The heater's cabinet door has no hinge pins. Two of these parts, fixed inside the door, must stand on the cabinet floor and let the door tilt outward.

Datum: the tilting line, on the floor's top surface. The floor is 2 mm thick. Under each part it has a slot 21.4 mm wide, from 0.8 mm in front of the line to 2.8 mm behind it. The floor's front edge is 10 mm in front of the line. The door's inner skin is 23.4 mm in front, measured square to the door, which leans 2.8° inward when shut.

The door weighs about 1.5 kg, so each part carries about 7.5 N. A lanyard stops it at 30°, and up to there it must not come off. Unclipped and tilted to about 48°, it must lift away without tools. Rain gets in. Make 40,000 a year.

A joggled strip can be foot, hinge and hook in one piece. I make it from 1.2 mm stainless steel 430 in a progressive die, and it is spot-welded to the door and lacquered with it.

The lower end is 36 mm wide and narrows to a 20 mm tongue. The tongue passes through the 21.4 mm slot, and the shoulders on both sides stand on the floor and carry the door.

Below the floor the tongue bends forward by 75° and reaches about 4 mm under the plate in front of the slot. That holds the door down at the 30° stop. Tilted further, the tongue turns toward the slot's direction and can be drawn out.

From the shoulders the strip rises 12 mm before it steps forward. The step therefore passes above the floor's front edge when the door tilts. It ends in a 22 mm long flat against the door's skin, with room for the welds.

CAD program (OpenSCAD, mm):

```openscad
/*
Door hook. A joggled strip that stands on its shoulders, y = 0. y runs up and z forward; the tilting line is at z = HOOK_T, on the strip's front face. Its tongue hooks under the floor, and draws out of the slot only from a tilt of about 34°, past the lanyard's stop at 30°.
*/

$fn = 96;

PANEL_T = 0.6;
DOOR_DEPTH = 8;
HOOK_W = 36;
HOOK_T = 1.2;
HOOK_INSET = 16;
TONGUE_W = 20;
TONGUE_NECK = 1.2;
TONGUE_L = 4;
TONGUE_ANGLE = 75;

step = HOOK_INSET + DOOR_DEPTH - PANEL_T;
web = 12 + 2 * HOOK_T;  // upper face of the web that steps forward
end = web + HOOK_T + 22;

// Angles that divide an arc into facets.
function angles(a0, a1) =
    let (n = ceil($fn * abs(a1 - a0) / 360))
    [for (i = [0:n]) a0 + (a1 - a0) * i / n];

function polar(c, r, a) = c + r * [cos(a), sin(a)];

// A bend's sections about c, with its two faces at radii r0 and r1.
function bend(c, r0, r1, a0, a1, width) =
    [for (a = angles(a0, a1)) [polar(c, r0, a), polar(c, r1, a), width]];

// A point of the tongue's profile, at radius r from the centre of its bend and that length beyond the bend.
function tongue_point(r, length) = [
    -TONGUE_NECK - r * sin(TONGUE_ANGLE) - length * cos(TONGUE_ANGLE),
    2 * HOOK_T - r * cos(TONGUE_ANGLE) + length * sin(TONGUE_ANGLE)
];

// A bent plate through sections [p, q, width]. p and q are the [y, z] points of its two faces.
module bent_plate(sections) {
    last = len(sections) - 1;

    polyhedron(
        points = [
            for (s = sections)
                for (c = [[-1, 0], [1, 0], [1, 1], [-1, 1]])
                    [c[0] * s[2] / 2, s[c[1]][0], s[c[1]][1]]
        ],
        faces = concat(
            [[3, 2, 1, 0]],
            [
                for (i = [0:last - 1])
                    for (j = [0:3])
                        let (k = (j + 1) % 4)
                        [4 * i + j, 4 * i + k, 4 * i + 4 + k, 4 * i + 4 + j]
            ],
            [[for (j = [0:3]) 4 * last + j]]
        ),
        convexity = 4
    );
}

module strip() {
    r = 4;

    bent_plate(concat(
        [[[0, 0], [0, HOOK_T], HOOK_W]],
        bend([12, 2 * HOOK_T], 2 * HOOK_T, HOOK_T, -90, 0, HOOK_W),
        bend([web + HOOK_T, step - HOOK_T], HOOK_T, 2 * HOOK_T, 180, 90, HOOK_W),
        [
            for (a = angles(0, 90))
                let (y = end - r + r * sin(a))
                [[y, step], [y, step + HOOK_T], HOOK_W - 2 * r + 2 * r * cos(a)]
        ]
    ));
}

module tongue() {
    r = 3;

    bent_plate(concat(
        [[[HOOK_T, HOOK_T], [HOOK_T, 0], TONGUE_W]],  // rooted in the strip
        bend([-TONGUE_NECK, 2 * HOOK_T], HOOK_T, 2 * HOOK_T, -90, -90 - TONGUE_ANGLE, TONGUE_W),
        [
            for (a = angles(0, 90))
                let (length = TONGUE_L - r + r * sin(a))
                [
                    tongue_point(HOOK_T, length),
                    tongue_point(2 * HOOK_T, length),
                    TONGUE_W - 2 * r + 2 * r * cos(a)
                ]
        ]
    ));
}

union() {
    strip();
    tongue();
}
```
